A technician pinches two of these to release a fan module, then pulls it out by them. Each is carried by a spring-steel tongue, 9.4 mm wide and 0.61 mm thick, with its outer face 18.8 mm from the module's axis. Measured from the tongue's shoulders, where the steel widens to 14.4 mm, the tongue is 9.5 mm long and has an eye 4.3 mm wide from 5.8 to 7.3 mm. Inward of the shoulders the steel steps outward by 1.8 mm, leaving free room beneath it. The bezel's cheeks flank the first 3.9 mm, about 16 mm apart and with their inner faces 18.2 mm from the axis, and can stop outward movement; the handle may reach 45 mm past the shoulders. It takes 12 N of pinch and 25 N of pull, must fit without tools or loose parts, and needs a flat place for an oval label about 24 x 8 mm. Plastics are V-0; 1,000,000 a year.

A snap joint needs a tough plastic, so the handle is moulded in PC-ABS V0. It slides over the tongue until a barb on a sprung clip enters the eye. Seated, it stands about 0.42 mm deep in the eye, and at 25 N it bears 25 / (3.8 x 0.42) = 16 MPa.

The clip is 5 mm wide, 1.5 mm thick and 8.9 mm long. Snapping in by 0.55 mm strains it 3 x 1.54 x 0.55 / (2 x 8.9²) = 1.6%. To get that length, the slot's floor runs back under the steel. Rooted within the handle's own end, the clip would be 4.4 mm long and strain over 6%. Its pad presses the tongue to the slot's roof, which takes up play.

Fingers rest in a dish 25 mm long with a flat floor for the label. The floor falls 4.5°, so the end wall grows to 2 mm, and the fingers pull on that. Lugs on both sides sit under the bezel's cheeks and stop a handle that is forced outward.

CAD program (CadQuery, mm):

```python
"""Handle. x runs outward, and the shoulders of the steel leaf's tongue lie at x = 45.9; z is measured from the module's axis."""

import cadquery as cq

FAN = 40
LEAF_W = 14.4
LEAF_Z = 20.6
LEAF_T = 0.61
JOGGLE = 1.8
TONGUE_W = 9.4
TONGUE_END = 55.4
EYE_LENGTH = 1.5
HANDLE_LINE = [(46.3, 20), (56.5, 20), (72, 17.9), (86.8, 17.6)]  # the outer face, x and z
HANDLE_X, HANDLE_END = HANDLE_LINE[0][0], HANDLE_LINE[-1][0]
HANDLE_T, HANDLE_WALL, HANDLE_BLEND, HANDLE_EDGE, HANDLE_TIP_W, HANDLE_TIP_R = 3.4, 1.9, 10, 1.2, 13.6, 2.2
PORT_X, PORT_END = 49.3, 53.2  # the window
SLOT_PLAY, HEEL_X, CLIP_X, CLIP_W, CLIP_GAP = 0.05, 41.8, 44.2, 5, 1  # the slot's floor runs back under the leaf, and a clip is cut free in it
BARB, BARB_W, BARB_PLAY, CLIP_PRESS = 0.6, 3.8, 0.1, 0.1  # the clip snaps into the tongue's eye and presses the tongue against the roof
STOP_Y, STOP_Z = 9.3, 17.9  # lugs under the bezel's cheeks stop a handle that is forced outward
SLOT_TOP = LEAF_Z - JOGGLE
SLOT_FLOOR, HANDLE_UNDER = SLOT_TOP - LEAF_T - SLOT_PLAY, HANDLE_LINE[0][1] - HANDLE_T
DISH_X, DISH_END, DISH_W, DISH_SLOPE, DISH_FLOOR, DISH_HOLE = 59.8, 84.8, 8.8, 0.9, 1.2, 2.2
DISH_Z, DISH_ANGLE = 17.6, 4.5  # the floor's height where it begins, and its fall; flat for its label
DISH = cq.Plane(cq.Location((DISH_X, 0, DISH_Z), (0, DISH_ANGLE, 0)))


def block(x0, x1, y0, y1, z0, z1):
    """A box by its six faces."""
    return cq.Workplane("XY", origin=(x0, y0, z0)).box(x1 - x0, y1 - y0, z1 - z0, centered=False)


def above_dish(offset=0):
    """All that lies above the dish's floor, or above a plane parallel to it."""
    return cq.Workplane(DISH).workplane(offset=offset).box(100, 100, FAN, centered=(True, True, False))


def under_handle(depth, reach=1):
    """All that lies deeper than this under a handle's outer face."""
    line = [(x, z - depth) for x, z in HANDLE_LINE]
    (x0, z0), (x1, z1) = line[-2:]
    first, last = (HANDLE_X - reach, line[0][1]), (x1 + reach, z1 + reach * (z1 - z0) / (x1 - x0))
    return (
        cq.Workplane("XZ")
        .polyline([first, *line[1:-1], last, (last[0], -reach), (first[0], -reach)])
        .close()
        .extrude(LEAF_W / 2 + reach, both=True)
        .edges("|Y")
        .edges("not(<X or >X)")
        .fillet(HANDLE_BLEND)
    )


slot, slot_end, barb = TONGUE_W / 2 + SLOT_PLAY, TONGUE_END + BARB_PLAY, PORT_END - BARB_PLAY
side = [(HANDLE_X, LEAF_W / 2), (HANDLE_LINE[1][0], LEAF_W / 2), (HANDLE_END, HANDLE_TIP_W / 2)]
handle = (
    cq.Workplane("XY")
    .polyline([(x, -y) for x, y in side] + side[::-1])
    .close()
    .extrude(FAN)
    .edges("|Z and >X")
    .fillet(HANDLE_TIP_R)
    .intersect(under_handle(0))
)
# round the outer face's sides and tip
handle = (
    handle.edges()
    .filter(lambda e: e.Center().z > HANDLE_UNDER
            and (abs(e.Center().y) > HANDLE_TIP_W / 2 - HANDLE_TIP_R or e.Center().x > HANDLE_END - 0.1))
    .fillet(HANDLE_EDGE)
    .cut(under_handle(HANDLE_T))
)

# the finger's dish
dish = (
    block(DISH_X, DISH_END, -DISH_W / 2, DISH_W / 2, 0, FAN)
    .edges("|Z and >X")
    .fillet(1)
    .edges("|Z and <X")
    .fillet(DISH_W / 2 - 0.2)
)
rim = cq.selectors.BoxSelector(
    (DISH_X - 0.1, -DISH_W / 2 - 0.1, DISH_Z + 0.02),
    (DISH_END + 0.1, DISH_W / 2 + 0.1, FAN),
)
handle = handle.cut(dish.intersect(above_dish())).edges("not |Z").edges(rim).chamfer(DISH_SLOPE)

hollow = (
    block(TONGUE_END, HANDLE_END - HANDLE_WALL, HANDLE_WALL - HANDLE_TIP_W / 2, HANDLE_TIP_W / 2 - HANDLE_WALL, 0, FAN)
    .edges("|Z and >X")
    .fillet(0.5)
    .cut(above_dish(-DISH_FLOOR))
)
handle = handle.cut(hollow)

# holes in the dish's corners
holes = (
    cq.Workplane("XY")
    .pushPoints([(DISH_END - DISH_HOLE / 2, way * (DISH_W - DISH_HOLE) / 2) for way in (1, -1)])
    .rect(DISH_HOLE, DISH_HOLE)
    .extrude(FAN)
    .intersect(dish)
)
handle = handle.cut(holes)

handle = handle.union(block(HEEL_X, HANDLE_X, -LEAF_W / 2, LEAF_W / 2, HANDLE_UNDER, SLOT_FLOOR))
handle = handle.union(block(HANDLE_X, PORT_X, -STOP_Y, STOP_Y, HANDLE_UNDER, STOP_Z))

# the tongue's slot and the window; beyond the barb the slot is open below, and its roof has a lead-in
tongue_slot = (
    cq.Workplane("XZ")
    .polyline([(HANDLE_X, SLOT_FLOOR), (barb, SLOT_FLOOR), (barb, 0), (slot_end, 0), (slot_end, SLOT_TOP), (PORT_END + 0.6, SLOT_TOP),
               (PORT_END, SLOT_TOP + 0.25), (PORT_END, FAN), (PORT_X, FAN), (PORT_X, SLOT_TOP), (HANDLE_X, SLOT_TOP)])
    .close()
    .extrude(slot, both=True)
)
handle = handle.cut(tongue_slot)

clip_gap = block(CLIP_X, barb, CLIP_W / 2, CLIP_W / 2 + CLIP_GAP, 0, SLOT_FLOOR)
handle = handle.cut(clip_gap).cut(clip_gap.mirror("XZ"))

# the clip's pad and barb
pad = SLOT_FLOOR + SLOT_PLAY + CLIP_PRESS
clip = (
    cq.Workplane("XZ")
    .polyline([(PORT_X + 0.7, SLOT_FLOOR), (barb, SLOT_FLOOR), (barb, SLOT_FLOOR + BARB), (barb - 0.5, SLOT_FLOOR + BARB),
               (PORT_END - EYE_LENGTH + 0.1, pad), (PORT_X + 1.4, pad)])
    .close()
    .extrude(BARB_W / 2, both=True)
)
handle = handle.union(clip)

result = handle
```
